- Needed: the top of a toy robot's box-shaped head, 20,000 a year. It holds the four head walls square.
- Datum: centre of the head; x sideways, y fore and aft. All walls are 2.5 mm thick and end at the roof's underside.
- Side walls, centred at x = ±28.75: two 10 mm tabs each, at y = ±19.3, and a slit for a 2.3 × 6 mm screw at y = 0.
- Face and rear wall, centred at y = ±30.25: two 9 mm tabs each, at x = ±14.3.
- Tabs are 2.5 mm tall and slightly longer than nominal, so that they grip.
- The head tips back 46° at every coin; nothing stands above it.
- A ten-year-old presses it on by hand.

Eight tabs arrive from four walls, so the roof squares the head as it goes on. I laser-cut it from 2.5 mm plywood, the same height as the tabs, which therefore finish flush.

The slots are 2.7 mm wide, 0.2 mm more than the walls, to allow for variation in the sheet. Lengthwise they match the tabs' nominal 9 and 10 mm, and the springy tabs supply the grip.

Outside dimensions follow from the wood left beyond the slots. At 65 × 68.5 mm there is 2.4 mm at the sides and 2.65 mm at front and rear, so the roof overhangs the side walls by 2.5 mm. The corners are rounded 1.5 mm.

Two 2.4 mm holes on the middle line pass screws into the side walls, with 3.5 mm of bite, so the roof stays on when the head drops shut.

CAD program (CadQuery, mm):

```python
"""Roof."""

import cadquery as cq

T = 2.5  # three-ply basswood
SLOT_W = T + 0.2
TAB_L = 9
CLEAR_D = 2.4
OUT_X = 30
SIDE_X = OUT_X - T / 2
INSIDE_Y = 29
WALL_Y = INSIDE_Y + T / 2
LID_W, LID_L, LID_R = 65, 68.5, 1.5  # width, length and corner radius
ROOF_TAB_X, ROOF_TAB_Y, ROOF_TAB_L = 14.3, 19.3, 10

result = (
    cq.Workplane("XY")
    .rect(LID_W, LID_L)
    .extrude(T)
    .edges("|Z")
    .fillet(LID_R)
    .workplane(origin=(0, 0, 0))
    .rarray(2 * SIDE_X, 2 * ROOF_TAB_Y, 2, 2)
    .rect(SLOT_W, ROOF_TAB_L)
    .cutThruAll()
    .rarray(2 * ROOF_TAB_X, 2 * WALL_Y, 2, 2)
    .rect(TAB_L, SLOT_W)
    .cutThruAll()
    .pushPoints([(-SIDE_X, 0), (SIDE_X, 0)])
    .circle(CLEAR_D / 2)
    .cutThruAll()
)
```
